- Spans the space between two lift arms; the same part serves in two places.
- Datum: the middle between the arms.
- Arms: inner faces at ±25 mm, 3 mm thick, with 3 mm holes. A plate and a rod, each 50 mm across, are screwed between them and hold them together. In one place the arms swing past fixed cheeks that stand only 0.3 mm outside them.
- Place one: two torsion springs rest their legs on the bar, close to the arms, with about 13 N each.
- Place two: the bar passes through a 7.7 mm hole in a tilting carriage, 19.1 mm from its hinge, and must stop it at about 4° each way.
- Wet with couplant water, 0 to 40 °C.
- 80 a year.

The tilt stop sets the diameter. At 19.1 mm, 4° is 1.35 mm of travel each way, so the bar is 7.7 − 2 × 1.35 = 5 mm across. The springs' 13 N hardly load that, so I use the same bar in both places.

It starts as bright 303 stainless bar, which stands the water. A pin of 2.94 mm is turned on each end, which slips into the arm's hole. The shoulders are 50 mm apart, so the bar just fills the space between the arms; the screwed plate and rod keep those at their distance.

In place one there is no room outside the arms for a screw head or a clip. Each pin is therefore 2.8 mm long and ends 0.2 mm below the arm's outer face. The bar is simply trapped when the second arm goes on. Its ends are chamfered 0.3 mm to find the holes.

CAD program (CadQuery, mm):

```python
"""Cross bar. One takes the springs' legs, the other limits the carriage's pitch"""

import cadquery as cq

LEAD = 0.3  # chamfer on the bar's ends
PLAY = 0.06
ARM_X, ARM_T = 25, 3
BAR_D = 5
BAR_END = 3

end = ARM_X + ARM_T - 0.2

bar = (
    cq.Workplane("XY")
    .cylinder(2 * end, (BAR_END - PLAY) / 2)
    .faces("<Z or >Z")
    .edges()
    .chamfer(LEAD)
    .union(cq.Workplane("XY").cylinder(2 * ARM_X, BAR_D / 2))
)

result = bar
```
